To reset a tripped breaker, its handle lever presses a roller against the unlatched cradle until the latch catches it again, and this pin is the roller's axle. The lever's two legs are 1.5 mm thick, with outer faces 26.2 mm apart and 4.0 mm holes in line. The roller, 6 mm outside, 4.0 mm inside and 23.1 mm long, lies between the legs and must turn.

A hard reset puts about 100 N on the middle of the roller. The lever swings between moulded walls at least 29.2 mm apart, so whatever holds the pin must pass between them. It stays in for life. One goes into each of 30,000 breakers a year.

The roller already keeps the legs apart, so the pin needs no shoulders. A straight shank, 3.9 mm in diameter, runs through both legs and the roller with 0.1 mm of play. One end has a head 6 mm wide and 0.8 mm high, upset from wire. The other is riveted to the same size after fitting. Over both heads it measures 27.8 mm, which leaves at least 0.7 mm to the wall on each side. A nut or a clip in a groove would need more length than that.

For 100 N at the middle of a 24.7 mm span, the moment is about 620 N mm and the stress about 105 MPa. Soft C10C takes that, and it rivets well. The pin is zinc plated before it goes in.

The part in build123d (millimetres):

```python
"""Reset pin."""

from build123d import *

STEEL_T = 1.5
PIN_HOLE = 4
PLAY = 0.1
HEAD_H = 0.8
LEVER_Z = 11.6
LOW = (Align.CENTER, Align.CENTER, Align.MIN)


def pin(*steps, z=0):
    """Round steps (diameter, length), one on another from z upward."""
    with BuildPart() as stack:
        for d, length in steps:
            with Locations((0, 0, z)):
                Cylinder(d / 2, length, align=LOW)
            z += length
    return stack.part


def tail(hole, grip, riveted):
    """Steps of a rivet's tail through a sheet: with its flat head, or as long as the head's metal needs."""
    d = hole - PLAY
    return [(d, grip), (1.5 * hole, HEAD_H)] if riveted else [(d, grip + HEAD_H * (1.5 * hole / d) ** 2)]


riveted = True

grip = 2 * (LEVER_Z + STEEL_T)

result = pin((1.5 * PIN_HOLE, HEAD_H), *tail(PIN_HOLE, grip, riveted), z=-grip / 2 - HEAD_H)
```
